Under the work surface of a safety cabinet hangs a box with three HEPA cassettes. Used air enters from above, passes the cassettes from front to back and leaves upward behind them. Please design the box's front and floor.

Depths count from the cabinet's back, heights from the underside of the box's rim.
- Back sheet: 60 to 61.5 mm, reaching 600 mm down.
- End plates: inner faces 1,197 mm apart.
- Rim above, with the used-air opening from 210 to 400 mm.
- Filter seat: front face at 208 mm under the rim, leaning 6° so that its foot is further back. It ends on the floor, 598.5 mm down. The clamped cassettes stand 114 mm out from it. A guide for their feet runs the full width and flares upward and forward; its edge is 197.7 mm out from the seat's front face, 459 mm down.

Air flow is 1,090 m³/h; suction inside stays below the fans' rated 600 Pa. The user's knees and feet need everything ahead of 498 mm. Joints must be airtight. The outside is wiped with ethanol. Quantity: 300 a year.

Floor and front are one sheet with a single bend, so the lower front corner needs no airtight weld. It is 1.5 mm DC01 steel, laser-cut, bent to a 1.5 mm inside radius, then welded into the box and powder-coated.

The front starts at 410 mm under the rim, which keeps its inner face about 8 mm clear of the air opening. From there it leans back 6°, parallel to the filter seat. Above the guide's flare, that leaves an even 85 mm in front of the cassettes, where the air moves at 0.303 m³/s / (0.085 x 1.197 m²) = 3 m/s. The front's inner face is (410 - 208) x cos 6° - 1.5 = 199.4 mm out from the seat, so it clears the flare's edge by 1.7 mm and can't move further back. The lean also brings the lower edge back to 347 mm and gives the feet 63 mm more than a vertical front would.

The sheet is 1,197 mm wide and fits between the end plates. Its top edge stops 0.2 mm short of the rim, because the lean lifts the inner edge by 0.16 mm.

CAD program (build123d, mm):

```python
"""Box front."""

from itertools import pairwise
from math import radians, tan
from build123d import *

SHEET = 1.5
CHAMBER = 600
BOX_BACK, BOX_FRONT, BOX_H, BOX_LEAN = 60, 410, 600, 6
BOX_TOE = BOX_FRONT - BOX_H * tan(radians(BOX_LEAN))


def strip(path, width, t=SHEET, plane=Plane.XZ):
    """Adds sheet that is bent along a path, to an inside radius of one thickness. The metal lies left of the path."""
    face = [Vector(p) for p in path]
    left = [Vector(a.Y - b.Y, b.X - a.X).normalized() for a, b in pairwise(face)]
    back = [p + (m + n) * (t / (1 + m.dot(n))) for p, m, n in zip(face, left[:1] + left, left + left[-1:])]
    radii = [2 * t if m.cross(n).Z > 0 else t for m, n in pairwise(left)]
    with BuildSketch(plane) as section:
        Polygon(*face, *back[::-1], align=None)
        for corner, r in [*zip(face[1:], radii), *zip(back[1:], (3 * t - r for r in radii))]:
            fillet(section.vertices().sort_by_distance(corner)[0], r)
    extrude(section.sketch, width / 2, both=True)


with BuildPart() as p:
    strip([(BOX_BACK + SHEET, -BOX_H), (BOX_TOE, -BOX_H), (BOX_FRONT, -0.2)], 2 * (CHAMBER - SHEET))

result = p.part
```
